The spray tank of a crop drone is filled through a wide neck. Its cap is opened by a gloved hand many times a day, must not leak when the drone tilts, and has to let air in as the tank empties.

- The neck is 80 mm outside. It carries a ridge 2 mm high with a pitch of 5 mm: two turns, beginning 12.5 mm below the rim. The ridge's steep underside carries the pull.
- A flat gasket, 81 mm outside, 70 mm inside and 2 mm thick, lies on the rim and is squeezed to 1.7 mm. It should stay in the cap.
- A rubber umbrella valve, 16 mm across on a 3 mm stem, hangs under the cap's middle. It must pass 7.2 L/min of air.
- The cap may reach 18 mm below the rim; another cap leaves it a radius of 57 mm.
- Concentrated pesticide and sun. 3,000 a year, from a shop whose moulds can't unscrew a core.

Polypropylene resists the chemicals and moulds well. Plain grades turn brittle and crack in the sun, so the cap must be moulded from a UV-stabilised one. Since the mould can't unscrew, the cap is moulded with a plain bore and the thread is cut on a lathe afterwards.

The bore is 80.6 mm, 0.3 mm clear of the neck all round. The thread's groove goes 2 mm deeper, with the same play over the ridge. It runs out into a relief under the top, where the tool can stop, and starts in a chamfer at the mouth, which helps the cap on to the neck.

Above the relief, 1.5 mm of plain bore is left. The 81 mm gasket sits tight in it and stays in the cap.

The skirt is 19.5 mm deep, so it ends 17.8 mm below the rim. Sixteen ribs and a flange at its foot give a glove its grip.

The top has a 3 mm hole for the valve's stem and four 2.5 mm holes round it, all under the umbrella. They total 19.6 mm², so 7.2 L/min passes at about 6 m/s, with little suction in the tank.

CAD program (build123d, mm):

```python
"""Filler cap."""

import math
from functools import cache
from build123d import *

DRAFT = 1.5
FILLER_D = 80
PROBE_NECK_D = 56
PROBE_FLANGE = 1.6
CAP_WALL, CAP_RIBS, FILLER_SKIRT, PROBE_SKIRT, NUT_SKIRT = 2.6, 16, 19.5, 26, 25
VENT_STEM, VENT_HOLE, VENT_R = 3, 2.5, 5  # they pass 7.2 L/min of air
GASKET_GAP = 1.7
NECK_PITCH = 5
NECK_RIDGE = 2
NECK_THREAD = 12.5
NECK_PLAY = 0.3
CAP_SEAT, CAP_RELIEF, CAP_GROOVE, CAP_FLANK = 1.5, 6.5, 2.8, 10  # the caps' threads are chased after moulding, for want of an unscrewing core
OUTLET_D = 32
OUTLET_END = 310
ADAPTER_Z = OUTLET_END - GASKET_GAP - 2
VALVE_TOP = ADAPTER_Z - GASKET_GAP
NUT_Z = VALVE_TOP - 2.5
VALVE_D = 27
CAPS = {"filler": (FILLER_D, FILLER_SKIRT, GASKET_GAP, VENT_STEM), "probe": (PROBE_NECK_D, PROBE_SKIRT, GASKET_GAP + PROBE_FLANGE, 0),
        "valve": (OUTLET_D, NUT_SKIRT, OUTLET_END - NUT_Z, VALVE_D + 0.5)}  # neck, skirt, what it holds on the neck, and its opening


def lean(height, angle=DRAFT):
    """What a wall of this height moves in by its draft."""
    return abs(height) * math.tan(math.radians(angle))


def both_sides(half):
    """A closed outline from its points on one side of the x axis."""
    return list(half) + [(x, -y) for x, y in reversed(half) if y]


def outline(points, radius=0, plane=Plane.XY):
    """A sketch of a polygon with round corners."""
    if sum(a[0] * b[1] - a[1] * b[0] for a, b in zip(points, [*points[1:], points[0]])) < 0:
        points = points[::-1]
    with BuildSketch(plane) as sketch:
        Polygon(*points, align=None)
        if radius:
            fillet(sketch.vertices(), radius)
    return sketch.sketch


def rectangle(x0, x1, y0, y1):
    return [(x0, y0), (x1, y0), (x1, y1), (x0, y1)]


def turned(profile, plane=Plane.XY, mode=Mode.ADD):
    """Revolves (radius, z) points about the plane's z axis."""
    revolve(outline(profile, plane=Plane(plane.origin, plane.x_dir, -plane.y_dir)), Axis(plane.origin, plane.z_dir), mode=mode)


def post(d, z0, z1, at=((0, 0),), taper=0, plane=Plane.XY, mode=Mode.ADD):
    """Round bosses of diameter d at z0; with taper they narrow toward z1."""
    tip = d / 2 - math.copysign(lean(z1 - z0, abs(taper)), taper)
    low, high = (d / 2, tip) if z1 > z0 else (tip, d / 2)
    with Locations(*[plane.location * Pos(x, y, (z0 + z1) / 2) for x, y in at]):
        Cone(low, high, abs(z1 - z0), mode=mode) if taper else Cylinder(d / 2, abs(z1 - z0), mode=mode)


def bore(d, z0, z1, at=((0, 0),), taper=0, plane=Plane.XY):
    post(d, z0, z1, at, taper, plane, Mode.SUBTRACT)


def polar(radius, angle):
    return radius * math.cos(math.radians(angle)), radius * math.sin(math.radians(angle))


def cap_thread(kind):
    """The radius of its groove's floor, and the height of the groove's middle where it starts, on the x axis."""
    neck, _, packing, _ = CAPS[kind]
    return neck / 2 + NECK_RIDGE + NECK_PLAY, 0.68 - packing - NECK_THREAD - NECK_PITCH


def screw_cap_blank(kind):
    """A ribbed cap as moulded; z = 0 is the inside of its top."""
    (_, skirt, _, opening), (inside, start) = CAPS[kind], cap_thread(kind)
    r = inside + CAP_WALL - 0.4
    with BuildPart() as cap:
        turned([(0, CAP_WALL - 0.6), (r - 5, CAP_WALL - 0.6), (r - 4, CAP_WALL), (r - 1, CAP_WALL), (r, CAP_WALL - 1), (r + 0.4, 3 - skirt), (r + 2.2, 2.5 - skirt), (r + 2.3, -skirt), (0, -skirt)])
        with PolarLocations(0, CAP_RIBS, 180 / CAP_RIBS):
            add(extrude(outline(rectangle(r - 1, r + 2, -1.8, 1.8), plane=Plane.XY.offset(2 - skirt)), skirt - 1.5, taper=DRAFT, mode=Mode.PRIVATE))
        bore(2 * (inside - NECK_RIDGE), 0, -skirt, taper=-0.6)
        mouth = max(start + 1.5 - NECK_RIDGE, 0.5 - skirt)  # the thread starts and ends in a chamfer
        turned([(0, -skirt), (inside + 0.1 + lean(skirt + mouth, 0.6), -skirt), (inside + 0.1, mouth), (inside - NECK_RIDGE - 0.4, mouth + NECK_RIDGE + 0.5), (0, mouth + NECK_RIDGE + 0.5)], mode=Mode.SUBTRACT)
        if opening:
            bore(opening, 0, CAP_WALL)
        if kind == "filler":
            bore(VENT_HOLE, 0, CAP_WALL, [polar(VENT_R, 90 * k) for k in range(4)])
    return cap.part


def screw_cap(kind):
    (inside, start), depth, end = cap_thread(kind), NECK_RIDGE + 0.5, -(CAP_SEAT + CAP_RELIEF) / 2
    with BuildPart() as turn:
        with BuildLine() as helix:
            Helix(NECK_PITCH, NECK_PITCH, inside)
        flank = [(inside, CAP_GROOVE / 2), (inside - depth, CAP_GROOVE / 2 + lean(depth, CAP_FLANK))]
        sweep(outline(both_sides(flank), plane=Plane.XZ), helix.line, is_frenet=True)
    with BuildPart() as cap:
        add(screw_cap_blank(kind))
        turned([(0, -CAP_SEAT), (inside + 0.1, -CAP_SEAT), (inside + 0.1, -CAP_RELIEF), (inside + 0.1 - depth, -CAP_RELIEF - depth), (0, -CAP_RELIEF - depth)], mode=Mode.SUBTRACT)
        for n in range(math.ceil((end - start) / NECK_PITCH) + 1):
            add(Pos(0, 0, end - (n + 1) * NECK_PITCH) * Rot(0, 0, 360 * (end - start) / NECK_PITCH) * turn.part, mode=Mode.SUBTRACT)
    return cap.part


@cache
def make_filler_cap():
    return screw_cap("filler")


result = make_filler_cap()
```
